This is the front metal ring of a valve's seal pack. The pack is 4 mm thick: three equal metal rings with two 0.5 mm graphite foils between them, bonded together. It closes against a ground seat in a 316 body, in steam, water or oil from -29 to 200 °C, at up to 16 bar cold and 12.5 bar at 200 °C.

Take the pipe's axis as y, with the stem at y = 0. The ring's front face lies at y = -20. The seat is a cone of 30 degrees included angle that widens towards the stem, leaning 15 degrees, so that its flank at x = -49 runs parallel to the pipe; at y = -20 it is 98 mm wide.

The pack sits round a 55 mm nose, between the disc and a retainer of 56 to 89 mm, clamped by six M6 screws on 70 mm, one of them on +x. A 4 mm pin, 34 mm out at 80 degrees from +x towards the stem's upper end, fixes its one right position. Before clamping, the pack must be able to shift 0.3 mm and centre itself. Yearly need: 3,000.

Two foils take 1 mm of the 4 mm pack, which leaves 1 mm for each metal ring. That is thin enough to flex: the rim stands 2.7 to 4.5 mm past the retainer and can follow the seat. I use 316 because the body is 316 too, so ring and seat grow together when hot.

A flat ring of this thickness is laser cut. Its rim is left oversize and ground to the tilted cone with the whole pack bonded, so the five layers form one surface. That makes the rim slightly oval: 98 mm one way and about 94 the other.

The bore is 56 mm, the screw holes are 6.6 mm and the pin's hole is 4.6 mm. Screws and pin each leave 0.3 mm a side, which is the float that lets the seal find its centre. With the pin off every line of symmetry, the ring can't go on turned or reversed.

CAD program (OpenSCAD, mm):

```openscad
// Seal ring. The thin rings flex into the seat, and grow with the body when hot; the foils between them make it tight.

$fn = 96;
eps = 0.01;

CLEAR_M6 = 6.6;

function polar(r, angle) = [r * cos(angle), r * sin(angle)];
function bolt_circle(d, count, start = 0) =
    [for (k = [0 : count - 1]) polar(d / 2, start + 360 * k / count)];

SEAL_Y = -20;
CONE_TILT = 15;
SEAL_W = 98;
PLIES = [1, 0.5, 1, 0.5, 1];  // the seal: stainless rings and graphite foils in turn, bonded and ground as one pack
function ply_y(k) = k == 0 ? SEAL_Y : ply_y(k - 1) + PLIES[k - 1];
APEX = [-SEAL_W / 2, SEAL_Y - SEAL_W / tan(2 * CONE_TILT), 0];
CONE_ENDS = [160, 200];  // from the apex
INDEX_PIN = [polar(34, 80)];
INDEX_HOLE = 4.6;
RETAINER_BORE = 56;
RETAINER_SCREWS = bolt_circle(70, 6);

module holes(places, d, depth) {
    for (p = places)
        translate([p[0], p[1], -eps])
            cylinder(h = depth + 2 * eps, d = d);
}

module make_ring(bore, d, length) {
    difference() {
        cylinder(h = length, d = d);
        holes([[0, 0]], bore, length);
    }
}

// The hardfaced seat and the seal share this cone. Its -x flank is parallel to the bore.
module seat_cone() {
    near = CONE_ENDS[0];
    far = CONE_ENDS[1];
    slope = tan(CONE_TILT);
    translate(APEX)
        rotate([0, 0, -CONE_TILT])
            rotate([-90, 0, 0])
                translate([0, 0, near])
                    cylinder(h = far - near, r1 = near * slope, r2 = far * slope, $fn = 240);
}

// Its holes let the seal float, and centre itself in the seat before it is clamped.
module seal_blank(thick) {
    difference() {
        make_ring(RETAINER_BORE, SEAL_W + 6, thick);
        holes(RETAINER_SCREWS, CLEAR_M6, thick);
        holes(INDEX_PIN, INDEX_HOLE, thick);
    }
}

k = 0;

intersection() {
    translate([0, ply_y(k + 1), 0])
        rotate([90, 0, 0])
            seal_blank(PLIES[k]);
    seat_cone();
}
```
